Housing of a rectifier module: it covers the live circuit and holds five terminals. Datum: baseplate centre; z from the heat sink.

- Baseplate 105 x 63.5 mm, top at z 3. Its cooling face is convex, which leaves the corners 0.24 mm thinner; soldering the circuit on draws most of the curve back before the case is fitted, and the bolts pull the rest flat. Only the baseplate may touch the sink.
- Four metal bushes on 95 x 53 mm, shanks 8.6 mm diameter to z 6.6; 12 mm bolt washers.
- Upright strips 1.5 mm thick: 18.5 wide at x 0, ±25.5, y 26.5; 21 wide at (−25, −5.7) and, turned 90°, at (36.8, −17.5). Ears at z 21 to 24 make each 2 mm wider there. They are folded onto the top at z 30.
- M6 nuts at x 0, ±25.5, y 16; M8 nuts at (±25, −17.5), plus at x −25 and minus at x 25. Screw tips reach 9.7 and 11 mm down. Torques 5 and 7 N·m.
- Live bridge under x −39 to −14.5, y −6.5 to 21: its top is at z 16.25.
- Gel to z 18.5 swells 1.5 mm. Resin poured above it ties the strips in.
- Between terminals: 5.5 mm air, 10 mm surface.
- Flame retardant, −40 to 125 °C.
- Tool opens along z, no slides.
- 50,000 yearly.

Glass-filled flame-retardant PBT is injection moulded round the four bushes. Everything opens up or down: the hollow from below, nut pockets and slots from above. Outer walls have 2° draft.

Each hexagon pocket has 0.15 mm play a side and a blind well that clears the screw tip by 1 mm, so the screw can't reach the circuit.

A sleeve hangs from the top round each strip down to z 17, 1.5 mm into the gel. It keeps the resin in place, and its funnel roof leads the strip into a slot with 0.5 mm play. A 6 mm wide port beside the slot lets the fills in.

The ledges' undersides are at z 20.8, which gives the gel 2.3 mm to rise; twelve slots there vent the air.

Neighbouring phase tabs are 7 mm apart, short of the surface path, so barriers 6.8 mm high and 2.1 mm thick divide the top. The rim ends at z 0.6 and still clears the sink by 0.36 mm where the baseplate's thin corners come down to it.

The part in FreeCAD (millimetres):

```python
"""Case."""

import math
import FreeCAD as App
import Part
from FreeCAD import Vector

LENGTH, WIDTH, CORNER_R = 108, 66.5, 2.2
DRAFT, FINE_DRAFT = 2, 1
RIM_Z = 0.6                                                 # the rim clears the heat sink at the baseplate's thin corners
FOOT_Z, LEDGE_Z, TOP_Z = 6.6, 22.6, 30
DECK_L = 83.6                                               # between the two ledges
RECESS_X, RECESS_Y, RECESS_R = 40.7, 19.2, 7                # room round each bolt head
EDGE_R, FINE_R = 0.5, 0.3
WALL, THIN_WALL = 2.5, 1.8
GLUE_GAP = 0.3                                              # round the baseplate, takes the adhesive bead
GATE_W, GATE_H, GATE_DRAFT = 2.4, 6, 0.5                    # pad on the rear wall where the gate is cut off
BARRIER_T, BARRIER_H, BARRIER_R = 2.1, 6.8, 6
BARRIER_L, BARRIER_REACH = 79.8, 31.3
AC_BARRIER_X, DC_BARRIER_X = 13, 5.6
PIN_SLOT_L, PIN_SLOT_W, PIN_SLOT_X = 3, 0.8, 47.5
PIN_PITCH, PAIR_PITCH = 3.8, 12
LEDGE_RIB_W, LEDGE_RIB_H, LEDGE_RIB_END, LEDGE_RIB_SLOPE = 2.2, 0.6, 51.3, 35
SIGN_L, SIGN_W, SIGN_H, SIGN_STEM = 4, 0.8, 0.25, 3.4
AC_SIGN_Y, DC_SIGN_Y = 29.6, -29.8
SLOT_PLAY = 0.5
SLEEVE_Z, SLEEVE_WALL, SLEEVE_GAP = 17, 1.6, 2              # a sleeve hangs from the deck round each riser
LEAD_Z, LEAD_H = 27, 1.4                                    # its roof is a funnel to the tab's slot
PORT_W = 6                                                  # filling port under each tab
NUT_PLAY, NUT_FLOAT, NUT_DRAFT = 0.15, 0.3, 0.5             # beside and under each nut
WELL_PLAY = 1
BASE_L, BASE_W, BASE_R = 105, 63.5, 1.5
BASE_T = 3
BOLT_X = 95
BOLT_Y = 53
BUSH_D = 8.6
AC = dict(d=6, width=18.5, reach=10.5, washer_t=1.2, spring_t=1.6,
          sleeve_l=23.5, sleeve_w=6,                        # inside
          length=14, nut_af=10, nut_h=5.2)                  # screw length and ISO 4032 nut
DC = dict(d=8, width=21, reach=11.8, washer_t=1.5, spring_t=2,
          sleeve_l=24.5, sleeve_w=3.9,                      # inside
          length=16, nut_af=13, nut_h=6.8)                  # screw length and ISO 4032 nut
PHASE_PITCH, AC_Y, DC_X, DC_Y = 25.5, 16, 25, -17.5
STRIP_T = 1.5
FOLD_R = 1.5
PHASE_X = [-PHASE_PITCH, 0, PHASE_PITCH]
AC_AT = [App.Placement(Vector(x, AC_Y, 0), App.Rotation()) for x in PHASE_X]
DC_AT = [App.Placement(Vector(-DC_X, DC_Y, 0), App.Rotation()),
         App.Placement(Vector(DC_X, DC_Y, 0), App.Rotation(Vector(0, 0, 1), -90))]
ROWS = [(AC, AC_AT), (DC, DC_AT)]


def drafted(quarter, bottom, height, draft):
    """Block on a rounded outline, its wall leaning in by the draft.

    The quarter lists the bends from +x round to +y as (x, y, radius, start, end): the centre,
    the radius (negative in a hollow bend) and the directions that the wall faces.
    """
    half = quarter + [(-x, y, r, 180 - end, 180 - start) for x, y, r, start, end in reversed(quarter)]
    bends = half + [(-x, -y, r, start + 180, end + 180) for x, y, r, start, end in half]
    lean = height * math.tan(math.radians(draft))

    def point(bend, angle, level):
        r = bend[2] - level * lean
        a = math.radians(angle)
        return Vector(bend[0] + r * math.cos(a), bend[1] + r * math.sin(a), bottom + level * height)

    walls, rims = [], ([], [])
    for bend, following in zip(bends, bends[1:] + bends[:1]):
        start, end = bend[3:]
        slant = Part.makeLine(point(bend, start, 0), point(bend, start, 1))
        walls.append(slant.revolve(Vector(bend[0], bend[1], 0), Vector(0, 0, 1), end - start))
        flat = [point(bend, end, 0), point(following, following[3], 0),
                point(following, following[3], 1), point(bend, end, 1)]
        straight = flat[0].distanceToPoint(flat[1]) > 0.001
        if straight:
            walls.append(Part.Face(Part.makePolygon(flat + flat[:1])))
        for level, rim in enumerate(rims):
            rim.append(Part.Arc(point(bend, start, level), point(bend, (start + end) / 2, level),
                                point(bend, end, level)).toShape())
            if straight:
                rim.append(Part.makeLine(point(bend, end, level), point(following, following[3], level)))
    return Part.Solid(Part.Shell(walls + [Part.Face(Part.Wire(rim)) for rim in rims]))


def loft(*sections):
    """Solid with flat faces through sections of matching corners."""
    faces = [Part.Face(Part.makePolygon(s + s[:1])) for s in (sections[0], sections[-1])]
    for low, high in zip(sections, sections[1:]):
        for i in range(len(low)):
            faces.append(Part.Face(Part.makePolygon([low[i - 1], low[i], high[i], high[i - 1], low[i - 1]])))
    return Part.Solid(Part.Shell(faces))


def rectangle(x, y, z, length, width):
    """Corners of a level rectangle round a centre."""
    return [Vector(x + i * length / 2, y + j * width / 2, z) for i, j in ((-1, -1), (1, -1), (1, 1), (-1, 1))]


def drafted_box(x, y, z, length, width, height, draft):
    """Box on a rectangle round a centre, its four sides leaning in."""
    lean = height * math.tan(math.radians(draft))
    return loft(rectangle(x, y, z, length, width),
                rectangle(x, y, z + height, length - 2 * lean, width - 2 * lean))


def tier(length, top, wall=0, thin=0):
    """One storey of the case, recessed round the bolts; set in by its walls, the room inside it."""
    x, y, radius = RECESS_X + RECESS_R, RECESS_Y + RECESS_R, RECESS_R + thin
    end, side = length / 2 - wall - CORNER_R, WIDTH / 2 - wall - CORNER_R
    apart = radius + CORNER_R
    turn = math.acos(max(x - end, 0) / apart)               # the deck's corners run straight into the recess's bend
    angle = math.degrees(turn)
    block = drafted([(end, y - apart * math.sin(turn), CORNER_R, 0, angle),
                     (x, y, -radius, angle, 0),
                     (x - apart, side, CORNER_R, 0, 90)], RIM_Z, top - RIM_Z, DRAFT)
    return block.makeFillet(EDGE_R, [e for e in block.Edges if e.CenterOfMass.z > top - 0.001])


def foot_blends():
    """The coves where the recessed walls meet the feet."""
    lean = (FOOT_Z + 2 * EDGE_R - RIM_Z) * math.tan(math.radians(DRAFT))
    end, side = LENGTH / 2 - CORNER_R, WIDTH / 2 - CORNER_R
    blends = Part.makeBox(2 * end, 2 * side, 3.5 * EDGE_R, Vector(-end, -side, FOOT_Z - 2 * EDGE_R))
    bend = WIDTH / 2 - RECESS_R
    recess = drafted([(bend, bend, RECESS_R + lean, 0, 90)], FOOT_Z, 2 * EDGE_R, 0)
    blends = blends.cut([recess.translated(Vector(i * (RECESS_X + WIDTH / 2), j * (RECESS_Y + WIDTH / 2), 0))
                         for i in (-1, 1) for j in (-1, 1)])
    inner = [e for e in blends.Edges if abs(e.CenterOfMass.z - FOOT_Z) < 0.001
             and abs(e.CenterOfMass.x) < end - 0.01 and abs(e.CenterOfMass.y) < side - 0.01]
    return blends.makeFillet(EDGE_R, inner)


def sleeve_section(size, z, offset):
    y = size["reach"] - STRIP_T / 2 - SLEEVE_GAP + size["sleeve_w"] / 2
    return rectangle(0, y, z, size["sleeve_l"] + 2 * offset, size["sleeve_w"] + 2 * offset)


def sleeve(size):
    """Outside and hollow of the sleeve that dips into the gel and holds the epoxy round a riser"""
    lean = (LEAD_Z - SLEEVE_Z) * math.tan(math.radians(FINE_DRAFT))
    outside = loft(sleeve_section(size, SLEEVE_Z, SLEEVE_WALL - lean), sleeve_section(size, TOP_Z, SLEEVE_WALL))
    slot = rectangle(0, size["reach"], LEAD_Z + LEAD_H, size["width"] + SLOT_PLAY, STRIP_T + SLOT_PLAY)
    hollow = loft(sleeve_section(size, SLEEVE_Z, lean), sleeve_section(size, LEAD_Z, 0), slot)
    return outside, hollow


def case_room():
    """The hollow of the case, with the sleeves of the risers and the seat of the baseplate"""
    room = tier(LENGTH, LEDGE_Z - THIN_WALL, WALL, THIN_WALL).fuse(tier(DECK_L, TOP_Z - WALL, WALL, THIN_WALL))
    outsides, hollows = [], []
    for size, places in ROWS:
        outside, hollow = sleeve(size)
        outsides += [outside.transformed(at.toMatrix()) for at in places]
        hollows += [hollow.transformed(at.toMatrix()) for at in places]
    seat = drafted([(BASE_L / 2 - BASE_R, BASE_W / 2 - BASE_R, BASE_R + GLUE_GAP, 0, 90)], 0, BASE_T, FINE_DRAFT)
    return room.removeSplitter().cut(outsides).fuse(hollows + [seat]).removeSplitter()


def barrier(length, both_ends):
    """A creepage barrier along x from 0, rounded at its far end or at both."""
    rib = drafted_box(length / 2, 0, 0, length, BARRIER_T, BARRIER_H, FINE_DRAFT)
    ends = [e for e in rib.Edges if e.CenterOfMass.z > BARRIER_H - 0.001 and e.Length < BARRIER_T]
    ends.sort(key=lambda e: e.CenterOfMass.x)
    return rib.makeFillet(BARRIER_R, ends if both_ends else ends[-1:])


def barriers():
    """The long barrier between the AC and DC rows, with two cross barriers to each side."""
    long, cross = barrier(BARRIER_L, True), barrier(BARRIER_REACH, False)
    crosses = []
    for x, turn in ((AC_BARRIER_X, 90), (DC_BARRIER_X, -90)):
        for side in (-1, 1):
            crosses.append(cross.rotated(Vector(0, 0, 0), Vector(0, 0, 1), turn).translated(Vector(side * x, 0, 0)))
    ribs = long.translated(Vector(-BARRIER_L / 2, 0, 0)).fuse(crosses).removeSplitter()
    # only the inner corners run over the full height
    ribs = ribs.makeFillet(EDGE_R, [e for e in ribs.Edges if e.BoundBox.ZLength > BARRIER_H - 0.1])
    # along the crests and down the rounded ends
    crests = [e for e in ribs.Edges if e.CenterOfMass.z > 0.6 * BARRIER_H and e.Length > BARRIER_T]
    return ribs.makeFillet(FINE_R, crests)


def hexagon(apothem, z):
    """Corners of a level hexagon with a corner on +x."""
    radius = apothem / math.cos(math.radians(30))
    return [Vector(radius * math.cos(math.radians(a)), radius * math.sin(math.radians(a)), z)
            for a in range(0, 360, 60)]


def nut_room(size, wall=0):
    """Nut pocket and blind screw well or, with a wall, the boss round them"""
    well = size["length"] - size["spring_t"] - size["washer_t"] - STRIP_T + WELL_PLAY + wall
    depth = size["nut_h"] + NUT_FLOAT + wall
    apothem = size["nut_af"] / 2 + NUT_PLAY + wall
    pocket = loft(hexagon(apothem, TOP_Z),
                  hexagon(apothem - depth * math.tan(math.radians(NUT_DRAFT)), TOP_Z - depth))
    radius = (size["d"] + WELL_PLAY) / 2 + wall
    shaft = Part.makeCone(radius, radius - well * math.tan(math.radians(FINE_DRAFT)), well,
                          Vector(0, 0, TOP_Z), Vector(0, 0, -1))
    return pocket.fuse(shaft).removeSplitter()


def tab_slot(size):
    """The slot for an upright tab, with the rounded edge that the tab is folded over and the filling port."""
    gap = STRIP_T + SLOT_PLAY
    length = size["width"] + SLOT_PLAY
    x, y = -length / 2, size["reach"] - gap / 2
    fold_top, fold_end = Vector(x, y - FOLD_R, TOP_Z), Vector(x, y, TOP_Z - FOLD_R)
    bulge = FOLD_R * math.sin(math.radians(45))
    fold_mid = Vector(x, y - FOLD_R + bulge, TOP_Z - FOLD_R + bulge)
    outline = Part.Wire([
        Part.makePolygon([fold_end, Vector(x, y, LEAD_Z), Vector(x, y + gap, LEAD_Z),
                          Vector(x, y + gap, TOP_Z), fold_top]),
        Part.Arc(fold_top, fold_mid, fold_end).toShape()])
    slot = Part.Face(outline).extrude(Vector(length, 0, 0))
    port_l = SLEEVE_GAP + STRIP_T / 2
    port = Part.makeBox(PORT_W, port_l, TOP_Z - LEAD_Z, Vector(-PORT_W / 2, size["reach"] - port_l, LEAD_Z))
    return slot.fuse(port)


# feet
case = drafted([(LENGTH / 2 - CORNER_R, WIDTH / 2 - CORNER_R, CORNER_R, 0, 90)], RIM_Z, FOOT_Z - RIM_Z, DRAFT)
case = case.makeFillet(EDGE_R, [e for e in case.Edges if e.CenterOfMass.z > FOOT_Z - 0.001])
for storey in (tier(LENGTH, LEDGE_Z), tier(DECK_L, TOP_Z), foot_blends(),
               barriers().translated(Vector(0, 0, TOP_Z))):
    case = case.fuse(storey).removeSplitter()
deck = [f for f in case.Faces if abs(f.CenterOfMass.z - TOP_Z) < 0.01][0]
case = case.makeFillet(FINE_R, [e for w in deck.Wires if not w.isSame(deck.OuterWire) for e in w.Edges])

# gate pad
case = case.fuse(drafted_box(0, (WIDTH - WALL) / 2, RIM_Z, GATE_W, WALL, GATE_H, GATE_DRAFT)).removeSplitter()

# the bosses of the nuts stand in the room
bosses, hollows = [], []
for size, places in ROWS:
    boss, nut, slot = nut_room(size, THIN_WALL), nut_room(size), tab_slot(size)
    for at in places:
        bosses.append(boss.transformed(at.toMatrix()))
        hollows += [nut.transformed(at.toMatrix()), slot.transformed(at.toMatrix())]
case = case.cut(case_room().cut(bosses))

# room of the moulded-in bushes
case = case.cut([Part.makeCylinder(BUSH_D / 2, TOP_Z, Vector(i * BOLT_X / 2, j * BOLT_Y / 2, 0))
                 for i in (-1, 1) for j in (-1, 1)])
case = case.cut(hollows)

# empty pin slots: they vent the air over the gel
pin_slots = []
for x in (-PIN_SLOT_X, PIN_SLOT_X):
    for pair in (-PAIR_PITCH, 0, PAIR_PITCH):
        for y in (pair - PIN_PITCH / 2, pair + PIN_PITCH / 2):
            pin_slots.append(Part.makeBox(PIN_SLOT_L, PIN_SLOT_W, THIN_WALL,
                                          Vector(x - PIN_SLOT_L / 2, y - PIN_SLOT_W / 2, LEDGE_Z - THIN_WALL)))
case = case.cut(pin_slots)

# ribs between the pairs of slots
rib_start = (DECK_L - WALL) / 2
case = case.fuse([drafted_box(i * (LEDGE_RIB_END + rib_start) / 2, j * PAIR_PITCH / 2, LEDGE_Z,
                              LEDGE_RIB_END - rib_start, LEDGE_RIB_W, LEDGE_RIB_H, LEDGE_RIB_SLOPE)
                  for i in (-1, 1) for j in (-1, 1)])

# raised polarity signs
signs = []
wave_r = ((SIGN_L / 4) ** 2 + (SIGN_W / 2) ** 2) / SIGN_W
wave_angle = math.degrees(2 * math.asin(SIGN_L / 4 / wave_r))
for x in PHASE_X:
    for side in (-1, 1):
        start = Vector(x, AC_SIGN_Y, TOP_Z)
        centre = start + Vector(side * SIGN_L / 4, side * (SIGN_W / 2 - wave_r), 0)
        across = (start - centre) * (SIGN_W / 2 / wave_r)
        wave = Part.makeLine(start - across, start + across).revolve(centre, Vector(0, 0, -1), wave_angle)
        signs.append(wave.extrude(Vector(0, 0, SIGN_H)))
for x in (-DC_X, DC_X):
    signs.append(Part.makeBox(SIGN_L, SIGN_W, SIGN_H, Vector(x - SIGN_L / 2, DC_SIGN_Y - SIGN_W / 2, TOP_Z)))
signs.append(Part.makeBox(SIGN_W, SIGN_STEM, SIGN_H, Vector(-DC_X - SIGN_W / 2, DC_SIGN_Y - SIGN_STEM / 2, TOP_Z)))
case = case.fuse(signs).removeSplitter()

result = case
Part.show(result)
```
